A motor reads its shaft angle from the changing magnetic gap between a toothed disc and eight wound poles. Please design the disc's sheet. Eight sheets make a pack 4 mm high, so we use 160,000 a year.

From the shaft axis: the seat is 8.015 mm across and the pack is pressed on it. The surrounding stator has a 24.24 mm bore and four teeth on each pole, spaced at 7.2°. The motor itself has 50 teeth, and the driver wants one signal period for each of them.

The disc turns at up to 1,000 r/min, carries almost no torque and sits behind a bearing at about 100 °C. Service must be able to pull the pack off again from the rear, where only its face can be reached.

Fifty teeth at 7.2° give one signal period for each motor tooth and match the stator's spacing. The sheet is 0.5 mm M400-50A from a progressive die, which suits 160,000 a year and keeps eddy currents small.

The outside is ground to 24 mm, for a gap of 0.12 mm. Round grooves 0.8 mm across leave teeth about 0.7 mm wide at the rim.

The bore is ground to 8.00 mm, so the seat holds the pack by 0.015 mm of interference and no key is needed. Stamped edges are not true enough for this gap. The bonded pack therefore has its bore ground first, then its teeth on a mandrel in that bore. A sheet stamped at its ground size would leave nothing to grind. The die therefore stamps the bore at 7.8 mm and the outside at 24.2 mm, for 0.1 mm of stock all round, and the program draws the sheet so. The grooves' centres are placed from the ground outside.

Two 2.5 mm holes at radius 7.5 align the sheets in the die and the stack, and later take the puller. They leave more than 2 mm of steel toward both bore and grooves. A puller would find no hold in plain holes from the rear, while the press fit takes about 2 kN to draw off. M3 threads, for which 2.5 mm is the tapping size, are therefore cut through the bonded pack before it is ground; they still leave 2 mm toward the bore. The puller's two screws carry 1 kN each, about a third of the proof load of class 8.8.

CAD program (CadQuery, mm):

```python
"""Resolver rotor lamination, as stamped."""

import cadquery as cq

SHEET = 0.5
TEETH = 50
TOOTH_PITCH = 360 / TEETH
GROOVE_SUNK = 0.1  # the round grooves' centres lie this far inside the ground iron
GRIND_STOCK = 0.1  # on the bore and the outside, ground off the bonded pack
ROTOR_D, HUB_D, INDEX_R = 24, 8, 7.5
GROOVE_D = 0.8
TONGUE_LEAD = TOOTH_PITCH / 4  # from the X axis to the first groove; only the motor's own rotor sheets have a tongue there
INDEX_D, INDEX_ANGLES = 2.5, (45, 225)  # holes for the stacking pins, tapped M3 through the bonded pack for the puller

grooves = (
    cq.Workplane("XY")
    .polarArray(ROTOR_D / 2 - GROOVE_SUNK, TONGUE_LEAD, 360, TEETH)
    .circle(GROOVE_D / 2)
    .extrude(SHEET)
)

sheet = (
    cq.Workplane("XY")
    .circle(ROTOR_D / 2 + GRIND_STOCK)
    .circle(HUB_D / 2 - GRIND_STOCK)
    .polarArray(INDEX_R, INDEX_ANGLES[0], 360, len(INDEX_ANGLES))
    .circle(INDEX_D / 2)
    .extrude(SHEET)
    .cut(grooves)
)

result = sheet
```
